- Hub of a sprung metal rover wheel: takes torque from the drive inside it and carries the springs outside.
- Datum: wheel's middle plane, z outward from the rover.
- Drive output: face at z = -58 that looks inward, with a 20 mm pilot 3 long, eight M6 on a 30 circle and three 5 mm dowels on a 58 circle.
- The drive's fixed body, up to 106 across, fills the inside. Its 124 mm foot starts at z = 110.
- Twelve spring loops, 24 wide, three each at z = ±15 and ±51. Their feet are rolled to 66 mm radius, each held by an M3 bolt and nut, 6° either side of the loop's middle.
- Two flat stop rings seat at z = ±33, each on three M3 screws on a 139 circle.
- 87 N m peak torque; 550 N radial before the stops touch. Sand.
- 12 a year.

A cup that is open on the outer side lets the drive slide in and bolt to its floor. I turn it from 7075-T6, because the walls are thin and the floor takes all the torque, then drill it in a jig and anodise it.

The outside is 132 mm, to match the spring feet. A 127 mm bore leaves a 2.5 mm wall and 10.5 mm of radial room round the drive for the springs' nuts. The floor is 4 mm. If the three dowels take the peak torque alone, each sees 87 / (3 × 0.029) = 1.0 kN, or 50 MPa on 5 × 4 mm.

Two shoulders, 146 across and 5 wide, stand between the spring rows. They give the stop rings a square face and their screws a full thread.

The wall runs on to z = 102 to cover the drive, 8 mm short of its fixed foot. Beyond z = 62 no bolts pass through it, so it thins to 1.5 mm.

The part in CadQuery (millimetres):

```python
"""Wheel drum."""

import cadquery as cq

CLEAR = {3: 3.4, 4: 4.5, 5: 5.5, 6: 6.6, 8: 9}  # ISO 273 clearance holes
HUB_PILOT = 20
HUB_PCD = 30
HUB_DOWEL = (5, 16)
HUB_DOWEL_PCD = 58
DRUM_D, DRUM_BORE, DRUM_FROM, DRUM_TO, DRUM_WEB = 132, 127, -62, 102, 4
DISC_Z = 33
DISC_PCD = 139
DISC_SEAT_D = 146
DISC_SEAT_T = 5
SPRING_SPLAY = 6
RIVET_ROWS = (-51, -15, 15, 51)
SPRINGS = [(z, start + 120 * k) for z, start in zip(RIVET_ROWS, (0, 90, 30, 60)) for k in range(3)]
LEAD = 0.4  # lead-in chamfer on the outer corners


def seat(z):
    """Half section of a disc seat whose lower face is at z."""
    r, top = DISC_SEAT_D / 2, z + DISC_SEAT_T
    return [
        (DRUM_D / 2, z),
        (r - LEAD, z),
        (r, z + LEAD),
        (r, top - LEAD),
        (r - LEAD, top),
        (DRUM_D / 2, top),
    ]


outer, inner = DRUM_D / 2, DRUM_BORE / 2
profile = [
    (0, DRUM_FROM),
    (outer - LEAD, DRUM_FROM),
    (outer, DRUM_FROM + LEAD),
    *seat(-DISC_Z),
    *seat(DISC_Z - DISC_SEAT_T),
    (outer, DRUM_TO - LEAD),
    (outer - LEAD, DRUM_TO),
    (inner + 1 + LEAD, DRUM_TO),
    (inner + 1, DRUM_TO - LEAD),
    (inner + 1, -DRUM_FROM),
    (inner + LEAD, -DRUM_FROM),
    (inner, -DRUM_FROM - LEAD),
    (inner, DRUM_FROM + DRUM_WEB),
    (0, DRUM_FROM + DRUM_WEB),
]
drum = cq.Workplane("XZ").polyline(profile).close().revolve(360, (0, 0), (0, 1))

# pilot, screw and dowel holes for the hub
drum = drum.cut(
    cq.Workplane("XY", origin=(0, 0, DRUM_FROM))
    .circle(HUB_PILOT / 2)
    .polarArray(HUB_PCD / 2, 22.5, 360, 8)
    .circle(CLEAR[6] / 2)
    .polarArray(HUB_DOWEL_PCD / 2, 0, 360, 3)
    .circle(HUB_DOWEL[0] / 2)
    .extrude(DRUM_WEB)
)

# two splayed rivet holes for each spring
rivet_hole = cq.Workplane("XZ").workplane(offset=DRUM_D / 2 - 5).circle(CLEAR[3] / 2).extrude(5)
for z, angle in SPRINGS:
    for side in (1, -1):
        drum = drum.cut(
            rivet_hole.rotate((0, 0, 0), (0, 0, 1), angle + side * SPRING_SPLAY).translate((0, 0, z))
        )

# disc screws
for z in (DISC_Z - DISC_SEAT_T, -DISC_Z):
    drum = drum.cut(
        cq.Workplane("XY", origin=(0, 0, z))
        .polarArray(DISC_PCD / 2, 0, 360, 3)
        .circle(3 / 2)
        .extrude(DISC_SEAT_T)
    )

result = drum
```
